- The moving contact of one contactor pole: it joins two fixed contacts when a sliding carrier pushes it against them. Each contactor has four, so 1.2 million a year.
- Datum: the bridge's centre.
- Contact tips: two silver-nickel discs, 3 mm across and 0.7 mm thick, brazed on the side facing the fixed contacts, 11.2 mm from the centre.
- Carrier: the bridge passes through a window in a bar 7.3 mm thick along the bridge. It is 4.4 mm across the bridge and 2.3 mm along the travel. One side is open until the carrier's cover is welded on, so the bridge goes in edge first. The bridge must lift 1 mm off its edge and not slip out lengthwise.
- Spring: on the centre, opposite the tips; 3 mm outside, 0.35 mm wire, pressing with 1.2 to 2.35 N.
- Room: chamber walls 13.4 mm from the centre at each end.
- Current: 12 A switched, 20 A continuous.
- 500,000 closings at up to 55 °C.

Current and the carrier's window set this part. It is stamped from 1 mm CuCr1Zr strip, which conducts well and keeps its hardness better than plain copper when the tips are brazed on.

The waist is 4 mm wide, 0.2 mm clear of the window at each edge. It carries 12 A / (4 x 1 mm) = 3 A/mm², or 5 A/mm² at 20 A. In the direction of travel, 1 mm of strip leaves 2.3 − 1 = 1.3 mm of lift, against the 1 mm needed. Strip of 1.5 mm would leave 0.8 mm and bottom before the end of the stroke.

The ends widen to 5.4 mm, more than the 4.4 mm window, so their shoulders stop the bridge from slipping lengthwise. The waist is 7.8 mm long over the 7.3 mm bar, about 0.25 mm of play each way.

A half-sheared pip, 2 mm across and 0.4 mm high, centres the spring's 2.3 mm bore.

The model, in OpenSCAD:

```openscad
// Contact bridge. The origin is the middle of the face that takes the tips;
// the length runs along z and the pip points to +x.

$fn = 96;

STRIP = 1;
BRIDGE_L = 25.8;
BRIDGE_W = 5.4;
WAIST_L = 7.8;
WAIST_W = 4;
PIP_D = 2;
PIP_H = 0.4;
eps = 0.01;

function about(size) = [-size / 2, size / 2];

module rounded_rectangle(width, height, r) {
    offset(r = r)
        square([width - 2 * r, height - 2 * r], center = true);
}

module bridge() {
    difference() {
        union() {
            linear_extrude(STRIP)
                difference() {
                    rounded_rectangle(BRIDGE_W, BRIDGE_L, 1);
                    for (y = about(WAIST_W + 2))
                        translate([y, 0])
                            rounded_rectangle(2, WAIST_L, 0.2);
                }
            // Half-sheared pip that centres the spring
            translate([0, 0, STRIP - eps])
                cylinder(d = PIP_D, h = PIP_H + eps);
        }
        translate([0, 0, -eps])
            cylinder(d = PIP_D, h = PIP_H + eps);
    }
}

rotate([90, 0, 90])
    bridge();
```
